A toy racing car gets a wing behind each rear corner, which the child plugs on without tools. Design the right one.

Datum: x rearward from the front axle, y to the right of the middle, z up from the floor.

- The car's tail face passes through x = 91 at z = 16.4 and leans 28° rearward as it rises. The wing continues the tail's shape, which there spans about z = 16.4 to 22.5 and reaches y = 20.
- Between the two wings the car's engine cover runs on behind that face, to x = 99. It reaches y = 8 at the face and less further back, and rises from z = 16.4 to about 23.
- A flat tongue sticks out of that face, straight back, for 5.6 mm. Its centre is at y = 13.5, z = 19.1. It measures 8.2 × 3.1 mm over the crush ribs at its root and is slimmer beyond.
- A 16 mm wheel turns below, centred at x = 93, z = 8, from y = 19.5 outward.
- Stay within x = 120 and y = 32.
- The car, 0.44 N, may be picked up by the wing. No sharp corners.
- Yearly need: 100,000.

I mould the wing in ABS as one piece: a pod that carries on the tail, two struts, and a blade about 15 × 20 mm at z = 26.

A blade over a pod would trap a mould that opens up and down. This one opens fore and aft instead, along a plane that leans like the tail and lies 8.4 mm behind it. Pod, struts and blade are all thickest at that plane and thin out both ways; the blade goes from 2 mm to about 1 at its edges. No slide is needed, and the front half's core also forms the socket.

The socket's mouth is 8.0 × 2.9 mm, so the tongue's ribs are squeezed by 0.2 mm. It runs on past the tongue and hollows the pod, which avoids a thick lump. Its far end is 3.6 mm wide, so that over the last 5 mm its inner side goes from y = 9.625 to y = 9.7 and has draft. At 4 mm that side would end at y = 9.5 and hook on the core by 0.125 mm.

Lifted by its tip, the blade bends 9.8 mm outside the outer strut: 0.44 N × 9.8 = 4.3 N mm, or about 0.8 MPa. Its corners have a 2.6 mm radius.

The part in build123d (millimetres):

```python
"""Right wing."""

import math
from build123d import *

LAND = 2.9  # the longest face that goes without draft
TAIL_Z = 16.4
SEAM_X, SEAM_LEAN = 91, 28  # the tail's face, at its foot
TONGUE_Y = 13.5
TONGUE_Z = 19.1
TONGUE_W = 8
TONGUE_H = 2.9
POD_Y, POD_TOP, POD_L = (8, 20.15), 22.3, 8.4
POD_END_L, POD_END_Y, POD_END_Z = 8.4, (8.4, 11.6), (17.6, 20.9)
STRUT_Z, STRUT_T = (20, 26), 1.7
STRUTS = [((96, 102.8, 16.4), (101.8, 106, 17.6)), ((96.5, 107, 10.1), (101.4, 108, 10.6))]  # front, back and y, at foot and head
BLADE, BLADE_R = [(97.6, 11), (101.6, 27.4), (112.6, 26.8), (112.6, 8.2), (104.6, 7.2)], 2.6
BLADE_Z = 26
BLADE_T = [(6, 1.2, 2), (19, 1.2, 2), (28, 0.9, 1.2)]  # y, and the thickness there at the edges and in the middle


def slope(degrees):
    return math.tan(math.radians(degrees))


def seam_x(z):
    return SEAM_X + (z - TAIL_Z) * slope(SEAM_LEAN)


def both_sides(points):
    return [*((x, -y) for x, y in points), *points[::-1]]


def flat_plug(rows):
    """A flat plug along X, through rows (x, y, width, height) at the tongue's height."""
    with BuildPart() as plug:
        for x, y, w, h in rows:
            with BuildSketch(Plane.YZ.offset(x)):
                with Locations((y, TONGUE_Z)):
                    RectangleRounded(w, h, h / 5)
        loft(ruled=True)
    return plug.part


def pod_socket(side, grow=0):
    """The socket for the shell's tongue, which runs on and hollows the pod"""
    root = seam_x(TONGUE_Z)
    rows = [(x, TONGUE_Y, TONGUE_W + more, TONGUE_H + more) for x, more in ((root - 1.5, 0), (root + LAND - 0.8, 0), (root + POD_L, -0.25))]
    rows.append((root + POD_L + 5 + grow, TONGUE_Y - 2, TONGUE_W / 2 - 0.4, TONGUE_H - 1))  # so narrow that its inner side has draft too
    return flat_plug([(x, side * y, w + 2 * grow, h + 2 * grow) for x, y, w, h in rows])


def pod_plane(along):
    """A plane that leans like the tail's face, so far behind it; its x is the car's y."""
    return Plane(origin=(SEAM_X + along, 0, TAIL_Z), x_dir=(0, 1, 0), z_dir=(1, 0, -slope(SEAM_LEAN)))


stretch = math.hypot(1, slope(SEAM_LEAN))
sections = [(0, POD_Y, (TAIL_Z, POD_TOP), 0, 4.6), (POD_L, POD_Y, (TAIL_Z, POD_TOP), 0.15, 4.6), (POD_L + POD_END_L, POD_END_Y, POD_END_Z, 0, 1.4)]
with BuildPart() as wing:
    for along, (y0, y1), (z0, z1), grow, shoulder in sections:
        with BuildSketch(pod_plane(along)) as section:
            with Locations(((y0 + y1) / 2, ((z0 + z1) / 2 - TAIL_Z) * stretch)):
                Rectangle(y1 - y0 + 2 * grow, (z1 - z0 + 2 * grow) * stretch)
            inner, outer = section.vertices().group_by(Axis.X)
            fillet(outer.sort_by(Axis.Y)[1], shoulder)
            fillet([v for v in section.vertices() if any((Vector(v) - Vector(c)).length < 0.01 for c in (*inner, outer.sort_by(Axis.Y)[0]))], 1)
    loft(ruled=True)
    for strut in STRUTS:
        for z, (front, back, y) in zip(STRUT_Z, strut):
            with BuildSketch(Plane.XY.offset(z)):
                half = [(front, STRUT_T / 2 - 0.25), (seam_x(z) + POD_L, STRUT_T / 2), (back, STRUT_T / 2 - 0.15)]
                Polygon([(x, y + side) for x, side in both_sides(half)], align=None)
        loft(ruled=True)
    with BuildPart() as blade:
        for y, edge, middle in BLADE_T:
            with BuildSketch(Plane.XZ.offset(-y)):
                half = [(BLADE[0][0] - 1, edge / 2), (seam_x(BLADE_Z) + POD_L, middle / 2), (BLADE[2][0] + 1, edge / 2)]
                Polygon([(x, BLADE_Z + side) for x, side in both_sides(half)], align=None)
        loft(ruled=True)
        with BuildSketch(Plane.XY.offset(BLADE_Z)) as outline:
            Polygon(BLADE[::-1], align=None)
            fillet(outline.vertices(), BLADE_R)
        extrude(amount=2, both=True, mode=Mode.INTERSECT)
    add(pod_socket(1), mode=Mode.SUBTRACT)

result = wing.part
```
